- Root of a drone's arm, between two hub plates 21 mm apart. Four of six swing 50 degrees; two are fixed.
- Datum: the upright pivot axis at mid-gap.
- Arm: a 16 x 14 mm carbon tube, level, starting 7 mm from the axis. It has a 2.6 mm cross hole, level and square to it, 16 mm from the axis.
- From each plate comes an M3 thread on the axis. On swinging arms a 3.98 mm shoulder first reaches 0.3 mm into the part, with 4 mm of thread beyond, and a spring washer presses the plate on the part with 28 N.
- Motor wires leave the tube's inner end and must get out.
- Thrust puts up to 97 N on the root, along the axis.
- 12,000 a year, one version for all six.

The part must rub on the plates only where it turns. It is 20.6 mm high, with an 8 mm land standing 0.2 mm proud at each end, so the lands alone fill the gap and the rest swings free.

The nose is a fork. Its ears are 4.8 mm thick with the land, enough for a 4 mm brass insert sunk 0.3 mm under the shoulder. The 11.4 mm opening between them lets the wires out through an 11 mm hole behind the tube.

The tube sits 16 mm deep. A 1.6 mm upright slit splits the seat, and one M2.5 x 25 screw through the cross hole both pins the tube and draws the seat closed. A six-sided cup holds its nut.

Glass-filled nylon suits the load, and this many sockets pay for a mould with side cores. It is moulded on its side, with one core for the tube and two for the insert holes.

The model, in build123d:

```python
"""Pivot socket."""

from build123d import *

TUBE_D = 16  # standard 16 x 14 carbon tube; the seat is sized to it
SCREW_PITCH = 0.45
NUT_H = 3.5
PAST_SEAT = NUT_H + 2 * SCREW_PITCH  # a screw stands two pitches out of its nut
NUT_POCKET, CUP_AF, CUP_H = 5.1, 7.4, 2  # pockets and cups keep the nuts from turning
CROSS_HOLE, CROSS_SCREW_L = 2.6, 25  # the screw that pins a tube in its socket
CROSS_GRIP = CROSS_SCREW_L - PAST_SEAT
SLIT = 1.6
DRAFT, SLIT_DRAFT = 1, 0.6
GAP = 21
PIVOT_INSERT_D = 4
LAND_D, LAND_H = 8, 0.2
SOCKET_H, SOCKET_W, SOCKET_FLAT = GAP - 2 * LAND_H, CROSS_GRIP, 8.6
SOCKET_L, SOCKET_SEAT, SOCKET_SHOULDER = 23, 7, 8.5
NOSE_R, FORK_DEPTH, FORK_EAR = 4.2, 5, 4.6
SOCKET_SLIT_FROM = 6
CROSS_SCREW_AT = 16
SOCKET_WIRE_HOLE = 11
LEAD_IN = 0.4
HIGH = (Align.CENTER, Align.CENTER, Align.MAX)


def both_sides(half):
    """A closed outline from its half on one side of the x axis."""
    return [*half, *[(x, -y) for x, y in reversed(half) if y]]


def all_round(quarter):
    """A closed outline from its first quadrant."""
    return both_sides([*quarter, *[(-x, y) for x, y in reversed(quarter)]])


def outline(points, radius=0):
    """A face through the points, anticlockwise, with rounded corners."""
    turning = sum(a[0] * b[1] - b[0] * a[1] for a, b in zip(points, [*points[1:], points[0]]))
    with BuildSketch(mode=Mode.PRIVATE) as shape:
        Polygon(*(points if turning > 0 else points[::-1]), align=None)
        if radius:
            fillet(shape.vertices(), radius)
    return shape.sketch


def tube_seat(plane, diameter, depth):
    """The room for a tube, from its mouth on the plane inward, with a lead-in."""
    with BuildPart(plane, mode=Mode.PRIVATE) as seat:
        Cylinder(diameter / 2, depth, align=HIGH)
        Cone(diameter / 2, diameter / 2 + LEAD_IN, LEAD_IN, align=HIGH)
    return seat.part


def sink(shape, plane, depth):
    """A drafted pocket of that shape, which widens from its floor on the plane out to its mouth."""
    with BuildPart(mode=Mode.PRIVATE) as pocket:
        with BuildSketch(plane):
            add(shape)
        extrude(amount=depth, taper=-DRAFT)
    return pocket.part


def slit(plane, width, depth):
    """A drafted clamping slit along the plane's x, from its mouth on the plane inward."""
    with BuildPart(mode=Mode.PRIVATE) as fin:
        with BuildSketch(plane.reverse()):
            Rectangle(width, SLIT)
        extrude(amount=depth, taper=SLIT_DRAFT)
    return fin.part


def hexagon(across_flats, rotation=0):
    with BuildSketch(mode=Mode.PRIVATE) as shape:
        RegularPolygon(across_flats / 2, 6, major_radius=False, rotation=rotation)
    return shape.sketch


def facing(origin, way, x_dir=(1, 0, 0)):
    return Plane(origin, x_dir=x_dir, z_dir=way)


def nut_cup(seat, depth):
    """A six-sided rim round a nut's seat, which reaches that deep into the wall below it."""
    with BuildPart(mode=Mode.PRIVATE) as cup:
        with BuildSketch(seat.offset(-depth)):
            add(hexagon(CUP_AF))
        extrude(amount=depth + CUP_H, taper=DRAFT)
        add(sink(hexagon(NUT_POCKET), seat, CUP_H + 1), mode=Mode.SUBTRACT)
    return cup.part


UP = (0, 0, 1)


def socket_core():
    """Tube seat, wire hole and clamping slit of the pivot socket."""
    mouth = facing((SOCKET_L, 0, 0), (1, 0, 0), UP)
    with BuildPart(mouth, mode=Mode.PRIVATE) as core:
        Cylinder(SOCKET_WIRE_HOLE / 2, SOCKET_L - FORK_DEPTH + 0.5, align=HIGH)
    return core.part + tube_seat(mouth, TUBE_D, SOCKET_L - SOCKET_SEAT) + slit(mouth, SOCKET_H + 1, SOCKET_L - SOCKET_SLIT_FROM)


half_w, half_h, flat = SOCKET_W / 2, SOCKET_H / 2, SOCKET_FLAT / 2
with BuildPart() as socket:
    with BuildSketch() as shape:
        with BuildLine():
            CenterArc((0, 0), NOSE_R, 0, 360)
            Polyline((SOCKET_SHOULDER, half_w), (SOCKET_L, half_w), (SOCKET_L, -half_w), (SOCKET_SHOULDER, -half_w))
        make_hull()
    extrude(amount=half_h, both=True)
    with BuildSketch(Plane.YZ):
        add(outline(all_round([(half_w, half_h - half_w + flat), (flat, half_h)])))
    extrude(amount=SOCKET_L, both=True, mode=Mode.INTERSECT)
    Cylinder(LAND_D / 2, GAP)
    add(nut_cup(facing((CROSS_SCREW_AT, half_w, 0), (0, 1, 0)), 1))
    # The fork lets the motor's wires out of the tube
    with BuildSketch(Plane.XZ), Locations((FORK_DEPTH - SOCKET_L / 2, 0)):
        RectangleRounded(SOCKET_L, SOCKET_H - 2 * FORK_EAR, 1)
    extrude(amount=half_w, both=True, taper=-DRAFT, mode=Mode.SUBTRACT)
    add(socket_core(), mode=Mode.SUBTRACT)
    Hole(PIVOT_INSERT_D / 2)
    with Locations(Plane.XZ * Pos(CROSS_SCREW_AT, 0)):
        Hole(CROSS_HOLE / 2)

result = socket.part
```
